One end of a tilting cradle hangs on this part, which a gear reducer turns through ±90°. Datum: the tilt axis; angles run anticlockwise seen from the reducer, 90° being up.

- Reducer output: 200 mm pilot, nine M12 threads on a 150 mm circle from 90°, and a 10 mm dowel standing out 12 mm on that circle at 270°.
- Grease reaches the output's centre and an 8 mm outlet at radius 30, 110°; it must stay in, and drain there.
- On the other side a shelf is welded on: 200 wide, 20 thick, underside 141 mm above the axis, with two ribs below.
- Torque: 1,520 N m held, 3,920 peak.
- Two stop buffers have flat caps 77 mm across, 113 mm either side of the axis and 122.7 mm below it. The part passes them freely and lands on one at 91° with 55 kN. Of the landing's moment, 2,400 N m passes through the reducer to stop its motor; the rest stops the cradle.
- It must come off the pilot with hand tools.
- 300 a year.

The buffers draw the outline. A width of 240 mm puts each side edge 120 mm from the axis, so it meets a cap at 91°. Square lower corners would reach 170 mm and strike the caps on the way, which start 143.5 mm out. A 70 mm radius holds the corners to 141 mm.

I use 20 mm S235, which welds to the shelf. The landing presses the edge at about 40 MPa. Laser cutting gives the outline, and the reducer's face is milled after welding, because the shelf's weld pulls the plate.

The pilot recess is 3 mm deep and centres the part. The dowel only clocks it, so its hole is a radial slot, 10.03 × 13 mm. At 45 kN each, nine screws hold 9 × 45 × 0.15 × 75 = 4,560 N m by friction.

An O-ring groove of 86 mm bore shuts the grease in, and a plug thread meets the outlet. Two M8 threads push the cheek off its pilot.

The part in build123d (millimetres):

```python
"""Drive cheek."""

import math
from build123d import *

CLEAR = {3: 3.4, 4: 4.5, 5: 5.5, 6: 6.6, 8: 9, 10: 11, 12: 13.5}
SEAT_OVER = 0.08
LEAD = 1  # lead-in chamfers
EDGE_BREAK = 0.5
SLOT_PLAY, SLOT_FLOAT = 0.03, 1.5  # a steel dowel that only clocks a piece lies in a slot: its play across, and its room each way along
GROOVE_W, GROOVE_DEPTH = 4, 2.3  # face groove for a 3 mm O-ring
ON_BASE = (Align.CENTER, Align.CENTER, Align.MIN)


def polar(r, angle):
    return (r * math.cos(math.radians(angle)), r * math.sin(math.radians(angle)))


def circle_of(r, count, first=0):
    return [polar(r, first + 360 * k / count) for k in range(count)]


TILT_OUTPUT_D = 200
TILT_OUTPUT_SEAT = TILT_OUTPUT_D + SEAT_OVER
TILT_OUTPUT_BOLTS, TILT_OUTPUT_DOWEL = circle_of(75, 9, 90), [polar(75, 270)]
DRAIN_ANGLE = 110
DRAIN_R = 30
DRAIN_SPOT = (16, 1)
DRAIN = [polar(DRAIN_R, DRAIN_ANGLE)]
CHEEK_T = 20
CHEEK_W = 240
CHEEK_TOP = 205
CHEEK_R = 70
CHEEK_TOP_R = 8
RECESS = 3  # depth of the pilot recess
OUTPUT_RING = 86  # bore of the O-ring round the reducer's centre hole
CHEEK_JACKS = circle_of(56, 2)  # jacking screws part the drive cheek from the reducer


def outline(*corners):
    """A sketch through corners (x, y), or (x, y, radius) where one is rounded."""
    if sum(a[0] * b[1] - a[1] * b[0] for a, b in zip(corners, corners[1:] + corners[:1])) < 0:
        corners = corners[::-1]
    with BuildSketch() as sketch:
        Polygon(*[c[:2] for c in corners], align=None)
        for x, y, *radius in corners:
            if radius and radius[0]:
                fillet(sketch.vertices().sort_by_distance((x, y, 0))[0], radius[0])
    return sketch.sketch


def bore(points, d, z0, z1):
    with Locations(*[(x, y, min(z0, z1)) for x, y in points]):
        Cylinder(d / 2, abs(z1 - z0), align=ON_BASE, mode=Mode.SUBTRACT)


def countersunk(points, d, mouth, floor, size):
    with Locations(*[Plane((x, y, mouth), x_dir=(1, 0, 0), z_dir=(0, 0, floor - mouth)) for x, y in points]):
        Cone(d / 2 + size, d / 2, size, align=ON_BASE, mode=Mode.SUBTRACT)


def seat(d, mouth, floor, at=(0, 0), lead=LEAD):
    """A fitting bore with a lead-in at its mouth."""
    bore([at], d, mouth, floor)
    countersunk([at], d, mouth, floor, lead)


def break_edges(part, size=EDGE_BREAK):
    """Chamfers the outline of a plate on both faces."""
    levels = part.edges().group_by(Axis.Z)
    chamfer(levels[0] + levels[-1], size)


def dowel_slot(dowel, pivot, width, length, grow=0):
    """Points at the fit that the piece would turn about, so the two never fight."""
    with BuildSketch() as sketch:
        with Locations(dowel):
            SlotOverall(length + 2 * grow, width + 2 * grow, rotation=math.degrees(math.atan2(dowel[1] - pivot[1], dowel[0] - pivot[0])))
    return sketch.sketch


def ring_groove(ring_bore, face):
    """A face groove for a 3 mm O-ring, in a face that looks up."""
    with BuildSketch(Plane.XY.offset(face)) as sketch:
        Circle(ring_bore / 2 + GROOVE_W)
        Circle(ring_bore / 2, mode=Mode.SUBTRACT)
    extrude(sketch.sketch, -GROOVE_DEPTH, mode=Mode.SUBTRACT)


PLUG_M = 10
DOWEL_D = 10
DOWEL_L = 24
DOWEL_SEAT = DOWEL_L / 2 + 1


def cheek_outline():
    h = CHEEK_W / 2
    return outline((-h, -h, CHEEK_R), (h, -h, CHEEK_R), (h, CHEEK_TOP, CHEEK_TOP_R), (-h, CHEEK_TOP, CHEEK_TOP_R))


CHEEK_SLOT = (*TILT_OUTPUT_DOWEL, (0, 0), DOWEL_D + SLOT_PLAY, DOWEL_D + 2 * SLOT_FLOAT)  # the reducer's pilot centres the cheek, and its dowel clocks it

floor = CHEEK_T - RECESS
with BuildPart() as part:
    extrude(cheek_outline(), CHEEK_T)
    break_edges(part)
    seat(TILT_OUTPUT_SEAT, CHEEK_T, floor)
    ring_groove(OUTPUT_RING, floor)
    bore(TILT_OUTPUT_BOLTS, CLEAR[12], 0, CHEEK_T)
    extrude(Pos(0, 0, floor) * dowel_slot(*CHEEK_SLOT), -DOWEL_SEAT, mode=Mode.SUBTRACT)
    chamfer(part.edges(Select.LAST).group_by(Axis.Z)[-1], LEAD / 2)
    bore(CHEEK_JACKS, 8, 0, CHEEK_T)
    bore(DRAIN, DRAIN_SPOT[0], 0, DRAIN_SPOT[1])
    bore(DRAIN, PLUG_M, 0, CHEEK_T)

result = part.part
```
